A knife block is built from upright tiers that stand face to face. This piece covers the low end of the outermost tier on the left.

- It is glued to a flat upright end face, 29 mm wide and 137.6 mm high: 21 mm of pine core between two 4 mm ash facings, all with upright grain.
- The tier's top falls at 18 degrees toward this end, and the piece carries that slope on. The facings' upper outer edges are rounded to 1.5 mm.
- A 3 mm wide slot opens in the middle of the end face over its full height. The piece closes it, and a knife's spine rests against it with less than 1 N.
- The next tier is glued against its right side and has a similar end. The joint should look intended even if the two ends are not quite in line.
- Hands grip this end to pull the block forward, and it gets splashed.
- Machines take the loose piece only, not the glued tier.

Yearly need: 60,000.

The strip is seen and handled, and it must move with the facings, so it is ash with upright grain. It is 8 mm thick and as wide as the tier, 29 mm. Long grain then meets long grain, and glue alone holds it.

It is sawn from a moulding that already has its two outer corners rounded to 3 mm. Against the next tier's rounded corner this makes a groove 6 mm wide at the mouth, which hides a small step between the ends. The same corners are kind to the hand.

The top is sawn at 18 degrees, so the height falls from 137.6 mm at the glued face to 135 mm outside. Its three free edges are rounded to 1.5 mm while the piece is still loose, and the side ones run on into the facings' edges. The glued face stays flat and sharp-edged, to close the slot and leave no gap at the joint.

CAD program (FreeCAD, mm):

```python
"""Low strip D, drawn lying flat: x runs from the outer face to the glued one, y is up, z points to the next tier."""

"""Covers the "low" or "high" end of a tier; its round corners make the groove between tiers."""

from math import radians, tan
import FreeCAD as App
import Part
from FreeCAD import Vector

TIERS = {"D": 135, "C": 206, "B": 164, "A": 124}  # height of the low end, from left to right
TIER_L, TIER_T = 145, 29
SLOPE = 18
RISE = tan(radians(SLOPE))
STRIP_T = 8
CORNER_R = 3
EDGE_R = 1.5


def top(tier, x):
    return TIERS[tier] + x * RISE


def board_outline(tier, start, end):
    return (start, 0), (end, 0), (end, top(tier, end)), (start, top(tier, start))


tier = "D"
end = "low"

start = 0 if end == "low" else TIER_L - STRIP_T
outer, glued = (start, start + STRIP_T) if end == "low" else (start + STRIP_T, start)

points = [Vector(x, y, -TIER_T / 2) for x, y in board_outline(tier, start, start + STRIP_T)]
outline = Part.makePolygon(points + points[:1])
strip = Part.Face(outline).extrude(Vector(0, 0, TIER_T))

corners = [
    e for e in strip.Edges
    if all(abs(v.X - outer) < 1e-4 for v in e.Vertexes)
    and abs(e.Vertexes[0].Z - e.Vertexes[1].Z) < 1e-4
]
strip = strip.makeFillet(CORNER_R, corners)

top_face = max(strip.Faces, key=lambda f: f.CenterOfMass.y)
top_edges = [e for e in top_face.Edges if abs(e.CenterOfMass.x - glued) > 1e-4]
strip = strip.makeFillet(EDGE_R, top_edges)

result = strip
Part.show(result)
```
